Soft lining for the folding jaw of a phone clamp. It must grip the phone without marking it, and also keep the empty jaw from flapping. Datum: the jaw's hinge axis at mid-height, x outward from the phone, y to the back, mm.
- The jaw's inner face runs from (-2.3, -3.3) to (-2.3, -8.1), then slopes to a lip at (-5.1, -10.4) that ends at (-5.1, -11.3).
- The hinge eye is fixed to the clamp: 2 in radius, 8 high. The jaw turns 67 degrees round it. Between eye and lining the jaw has a recess 7 high, reaching x 1.
- Two linings together hold a 500 g phone by friction, with as little as 5 N of grip.
- Thick cases touch only the lip, so that must be soft too.
- Skin oils and splashes.
- 100,000 a year.

Two faces at 5 N must hold 4.9 N, so friction has to reach 4.9/(2 x 5) = 0.49. Hard plastic would slip; rubber should manage it, though a dusty case and long contact with skin oils need testing. I choose EPDM, pressed to shape, because a flat die-cut strip could not wrap the lip.

The lining is 1 mm thick and 21 mm high. It follows the jaw's face and climbs over the lip, standing 0.7 mm proud of its tip, so a thick case meets rubber and not the jaw. The inner knee and the crest's edge are rounded to 0.5 mm.

The same piece makes the hinge's brake. A tongue 6.8 mm high fills the recess and presses 0.25 mm into the eye's round. It rubs as the jaw turns and holds it at any angle, with no separate spring or detent.

CAD program (CadQuery, mm):

```python
"""Jaw pad. Lines the jaw and wraps over its lip, so that a thick case meets rubber too. Its tongue brakes the fold."""

import math
import cadquery as cq

DRAFT = 1
LUG_R = 2
JAW_LIP = (-5.1, -11.3)
JAW_LIP_ROOT = (JAW_LIP[0] + 0.02, JAW_LIP[1] + 0.9)
JAW_ROOT_R = 2.2
JAW_THROAT = -8.1
JAW_PAD_L, JAW_PAD_T, JAW_PAD_Y, JAW_PAD_LIP = 21, 1, -3.3, 0.7
BRAKE_W, BRAKE_X, BRAKE_SQUEEZE = 6.8, 0.9, 0.25  # the pad's tongue rides on the lug


def slope(length, degrees=DRAFT):
    return length * math.tan(math.radians(degrees))


def jaw_face(y):
    """A point on the jaw's inner face."""
    return -JAW_ROOT_R - slope(-y), y


root, throat, crest = jaw_face(JAW_PAD_Y), jaw_face(JAW_THROAT), JAW_LIP[0] - JAW_PAD_LIP
knee, edge = (throat[0] - JAW_PAD_T, JAW_THROAT + 0.4), (crest, JAW_LIP_ROOT[1] + 0.6)
pad = (
    cq.Workplane("XY")
    .polyline([root, throat, JAW_LIP_ROOT, JAW_LIP, (crest, JAW_LIP[1] + 0.2), edge, knee, (root[0] - JAW_PAD_T, JAW_PAD_Y)])
    .close()
    .extrude(JAW_PAD_L / 2, both=True)
    .edges(cq.selectors.NearestToPointSelector((*knee, 0)) + cq.selectors.NearestToPointSelector((*edge, 0)))
    .fillet(0.5)
)

face = BRAKE_SQUEEZE - LUG_R
tongue = (
    cq.Workplane("XY")
    .polyline([(root[0] - JAW_PAD_T, JAW_PAD_Y), (BRAKE_X, JAW_PAD_Y), (BRAKE_X, face), (root[0], face), (root[0] - JAW_PAD_T, face - 0.8)])
    .close()
    .extrude(BRAKE_W / 2, both=True)
)

result = pad.union(tongue)
```
